- Caps the turning end of a yacht autopilot's drive, so that ropes and sleeves slide off and don't catch on its screw.
- Datum: the outer face of the belt's steel flange, 44.2 mm across and 0.8 thick. Distances run outward.
- A hub on the axis has an M18 × 1 male thread from 2.8 to 8.4 mm, and ends at 8.4.
- Round the hub's foot, a rim staked over the flange is 22.4 mm across and reaches 0.5 mm; inside it, a shoulder 18.6 mm across reaches 0.8.
- On the hub lie a 12 mm washer up to 9.4 and a 7 mm screw head up to 13.4.
- The cap may reach 20 mm.
- It turns with the hub at 62 rpm, both ways, and carries no drive load.
- Sun, salt water and knocks from feet.
- A dealer must be able to take it off by hand to reach the screw.
- 5,000 a year.

It carries no torque, so a moulded shell will do. I use ASA for the sun, with a wall of 1.8 mm.

The outside is a cone at 50° to the axis that ends in a dome of 13 mm radius, so a rope finds no edge to catch on. It is 48 mm across and reaches 16.3 mm beyond the flange. Inside, about half a millimetre remains over the rim of the screw's head.

The rim has a recess 0.8 mm deep that drops over the flange and hides its edge. With 0.3 mm of play all round, it doesn't need to be centred exactly.

A socket in the middle is cored and then tapped M18 × 1. It screws on until the rim lies on the flange, which gives it a firm stop. The drive reverses all day and would work a dry thread loose, so it gets a thread locker made for plastics, which a hand can still break if it has a hold.

Six finger hollows in the cone give that hold. Fingers that squeeze a smooth cone of 50° slide off unless friction exceeds tan 50° = 1.2, which skin on plastic doesn't reach, and the upright rim is only 0.9 mm high. Each hollow is a dish about 8 mm wide and 1.5 mm deep, between 24 and 38 mm across. Toward the cap's tip it ends in a shoulder at 14° to the axis, where a friction of about a quarter is enough; at 1 mm deep it would ask for nearly a half, which wet fingers may not give. The wall is carried inward behind the hollows, so that it stays 1.8 mm. Their edges are blunt, at about 140°, and a taut rope bridges them.

The part in FreeCAD (millimetres):

```python
"""Nose cone. z = 0 is the flange's inner face, 0.8 below the brief's datum; z runs outward."""

import FreeCAD as App
import Part
from FreeCAD import Vector
from math import cos, radians, sin, tan

FINE_PITCH = 1
FLANGE_D = 44.2
FLANGE_T = 0.8
HUB_D = 18
CONE_MOUTH = 1.9
CONE_THREAD_END = 10
CONE_D, CONE_RIM, CONE_ANGLE, CONE_TIP_R, CONE_WALL = 48, 0.9, 50, 13, 1.8
HOLLOWS, HOLLOW_R, HOLLOW_DEEP, HOLLOW_AT = 6, 8, 1.5, 15.5  # finger hollows: balls sunk into the cone, this far from the axis

ORIGIN, AXIS = Vector(0, 0, 0), Vector(0, 0, 1)


def section(*points):
    """Half section (r, z) of a round piece."""
    corners = [Vector(x, 0, z) for x, z in points]
    return Part.Face(Part.makePolygon(corners + corners[:1]))


def sphere(radius, centre):
    """Ball with its poles along y, clear of the hollow's edge."""
    s = Part.makeSphere(radius)
    s.rotate(ORIGIN, Vector(1, 0, 0), 90)
    s.translate(centre)
    return s


def around(shape):
    """One copy of the shape for each hollow."""
    return [shape.rotated(ORIGIN, AXIS, (180 + 360 * i) / HOLLOWS) for i in range(HOLLOWS)]


r, seat, slope, bore_r = CONE_D / 2, FLANGE_T, tan(radians(CONE_ANGLE)), HUB_D / 2
centre = CONE_RIM + r / slope - CONE_TIP_R / sin(radians(CONE_ANGLE))
inner_r = r - CONE_WALL / cos(radians(CONE_ANGLE)) + (CONE_RIM - seat) * slope
lift = HOLLOW_R - HOLLOW_DEEP
ball = Vector(HOLLOW_AT + lift * cos(radians(CONE_ANGLE)), 0, CONE_RIM + (r - HOLLOW_AT) / slope + lift * sin(radians(CONE_ANGLE)))

# backing: carries the wall inward behind a hollow, and ends within the cone's wall
within = [seat + (inner_r - x) / slope + CONE_WALL / 2 for x in (0, CONE_D)]
outside = section((0, within[0]), (CONE_D, within[1]), (CONE_D, CONE_D), (0, CONE_D)).revolve(ORIGIN, AXIS, 360)
backing = sphere(HOLLOW_R + CONE_WALL, ball).cut(outside)


def arc_points(radius):
    """Start, middle and end of an arc from the cone's flank to the axis."""
    start, middle = [
        Vector(radius * cos(radians(a)), 0, centre + radius * sin(radians(a)))
        for a in (CONE_ANGLE, (CONE_ANGLE + 90) / 2)
    ]
    return start, middle, Vector(0, 0, centre + radius)


tip = arc_points(CONE_TIP_R)
dome = arc_points(CONE_TIP_R - CONE_WALL)
flank = Part.makePolygon([
    tip[0],
    Vector(r, 0, CONE_RIM),
    Vector(r + 0.05, 0, 0),
    Vector(FLANGE_D / 2 + 0.35, 0, 0),
    Vector(FLANGE_D / 2 + 0.3, 0, seat),
    Vector(inner_r, 0, seat),
    dome[0],
])
profile = Part.Wire(
    [Part.Arc(tip[2], tip[1], tip[0]).toShape()]
    + flank.Edges
    + [Part.Arc(*dome).toShape(), Part.LineSegment(dome[2], tip[2]).toShape()]
)
cone = Part.Face(profile).revolve(ORIGIN, AXIS, 360)

# The socket screws on the hub until the rim lies on the flange, and takes a thread locker for plastics, which a hand can break
core_r = bore_r - FINE_PITCH / 2
roof = [seat + (inner_r - x) / slope + CONE_WALL / 2 for x in (core_r, bore_r + 1.7)]
socket = section(
    (bore_r, CONE_MOUTH),
    (bore_r, CONE_THREAD_END),
    (core_r, CONE_THREAD_END),
    (core_r, roof[0]),
    (bore_r + 1.7, roof[1]),
    (bore_r + 1.5, CONE_MOUTH),
).revolve(ORIGIN, AXIS, 360)
cone = cone.fuse(socket).removeSplitter()

# The hollows give the fingers a hold to break the thread locker
cone = cone.multiFuse(around(backing)).removeSplitter()
cone = cone.cut(around(sphere(HOLLOW_R, ball))).removeSplitter()

result = cone
Part.show(result)
```
